We need the emblem for the middle of a toy quadcopter's roof, 20,000 a year. It sits on a flat crown, 1.2 mm thick, that reaches 33 mm from the centre toward each of the four arms and 38 mm between them. Take the crown's centre and top face as datum. Two 3.2 mm holes go through the crown, 15 mm ahead of the centre and 15 mm behind it, with 3 mm free underneath. At the centre the roof carries a moulding scar that may stand a few tenths of a millimetre proud; the badge must hide it and still lie flat. It carries no load beyond knocks and handling, but must not lift or turn. It lives outdoors on dry days, and it is the first thing a buyer sees.

The badge has to cover a scar, lie flat and stay square to the arms. I make it an octagon, 63 mm across its corners, so a corner points down each arm and stops 1.5 mm short of the crown's edge there.

It is moulded in ABS, 2 mm high, with a bevelled edge. The back is hollowed by 1 mm, which leaves a 1 mm face and room for the scar. Only the rim rests on the roof, so the badge does not rock, and the rim takes the glue.

Two pegs, 3.0 mm across at the roof, enter the 3.2 mm holes and fix position and angle while the glue sets. They reach 2.5 mm down, through the crown and 1.3 mm beyond, and taper by 2 degrees so that they leave the mould and find their holes easily. Solid pegs would be three times as thick as the 1 mm face above them, and would leave two sink marks in the side that the buyer sees. So each peg is cored from its tip, 3.5 mm deep up to the back of the face, with a hole 1.9 mm across at the tip that narrows by half a degree a side; the peg's wall is 0.5 to 0.6 mm.

The part in build123d (millimetres):

```python
"""Badge."""

from math import radians, tan
from build123d import *

SKIN = 1.0  # thickness of the badge's face
DRAFT = 1.0
BADGE_R, BADGE_T, BADGE_RIM, BADGE_PEG_Y, BADGE_PEG_D = 31.5, 2, 2.8, 15, 3
BADGE_CORE_D = 1.9  # hole in each peg, at its tip


def slope(angle):
    return tan(radians(angle))


def both_sides(*spots):
    return [(u, side * v) for u, v in spots for side in (1, -1)]


def peg(d, z0, z1, spots=((0, 0),), draft=DRAFT, mode=Mode.ADD):
    """Round bosses or cored holes: d across at z0, narrowing by the draft toward z1."""
    height = abs(z1 - z0)
    radii = (d / 2, d / 2 - height * slope(draft))[::1 if z1 > z0 else -1]
    with Locations(*[(x, y, (z0 + z1) / 2) for x, y in spots]):
        Cone(*radii, height, mode=mode) if draft else Cylinder(d / 2, height, mode=mode)


with BuildPart() as badge:
    for z, r in ((0, BADGE_R), (0.8, BADGE_R - 0.05), (BADGE_T, BADGE_R - 1.8)):
        with BuildSketch(Plane.XY.offset(z)):
            RegularPolygon(r, 8)
    loft(ruled=True)
    with BuildSketch():  # hollow behind, where it also clears the shell's gate mark
        RegularPolygon(BADGE_R - BADGE_RIM, 8)
    extrude(amount=BADGE_T - SKIN, taper=30, mode=Mode.SUBTRACT)
    peg(BADGE_PEG_D + 0.07, BADGE_T - SKIN, -2.5, both_sides((0, BADGE_PEG_Y)), 2)
    peg(BADGE_CORE_D, -2.5, BADGE_T - SKIN, both_sides((0, BADGE_PEG_Y)), 0.5, Mode.SUBTRACT)  # cored, against sink marks in the face

result = badge.part
```
